- Joins a robot's long drive tube to the gear shaft in its wrist. The tube must pull off the gear shaft for repair.
- Datum: the tube's front end, measured toward the wrist.
- Tube: steel S355, 50 mm outside, 4 mm wall, joined for good.
- Gear shaft: a 45 mm journal from 2 to 48 mm, with a key 10 x 8 x 18 mm centred at 23 mm, standing 3 mm proud. A shaft nut's face lies at 49 mm.
- All this turns inside a fixed housing of 68 mm bore.
- Torque 38 N m at peak, both ways, at up to 2,000 rpm.
- 600 a year.

One end is permanent and the other must slide, so the piece is a sleeve with two bores: 45 mm with a keyway for the journal, and a 50.2 mm recess, 10 mm deep, that centres the tube for welding. S355 matches the tube and welds without preheating. Hollow bar saves most of the drilling before it is turned.

At 64 mm outside it clears the housing by 2 mm all round and leaves 6.2 mm over the broached keyway. It is 56 mm long and stops 3 mm short of the shaft nut.

The peak torque pushes on the key with 38 / 0.0225 = 1.7 kN. Over the key's 8 mm of straight flank and 3 mm of height that is about 70 MPa, which S355 bears. An M6 set screw, a quarter turn from the key, keeps the sleeve from creeping along the journal.

The model, in CadQuery:

```python
"""Shaft socket. z runs from the wrist's pitch axis back toward the tube, whose front end lies at z = 230; the brief measures from there the other way."""

import cadquery as cq

LARGE_KEY = (10, 8, 18, 5)
SOCKET_START, SOCKET_KEY, TUBE_START = 184, 207, 230  # from the pitch axis
EDGE = 0.4


def keyway(key, bore):
    """Width and reach from the axis of a hub's keyway, to DIN 6885."""
    return key[0], bore / 2 + key[1] - sum(key[3:]) + 0.3


end = TUBE_START + 10
outside, bore, tube_bore = 64 / 2, 45 / 2, 50.2 / 2
SHAFT_SOCKET_KEYWAY = keyway(LARGE_KEY, 2 * bore)

# half section, (r, z), with a chamfer on each corner that stands out
profile = [
    (outside - EDGE, SOCKET_START),
    (outside, SOCKET_START + EDGE),
    (outside, end - EDGE),
    (outside - EDGE, end),
    (tube_bore + EDGE, end),
    (tube_bore, end - EDGE),
    (tube_bore, TUBE_START),
    (bore + EDGE, TUBE_START),
    (bore, TUBE_START - EDGE),
    (bore, SOCKET_START + EDGE),
    (bore + EDGE, SOCKET_START),
]
body = cq.Workplane("XZ").polyline(profile).close().revolve(360, (0, 0), (0, 1))

# keyway
width, reach = SHAFT_SOCKET_KEYWAY
key_slot = (
    cq.Workplane("XY", origin=(0, 0, SOCKET_START))
    .box(reach, width, end - SOCKET_START, centered=(False, True, False))
)

# M6 set screw, from the +y side into the bore
set_screw = cq.Workplane("XZ", origin=(0, outside, SOCKET_KEY)).circle(6 / 2).extrude(12)

result = body.cut(key_slot).cut(set_screw)
```
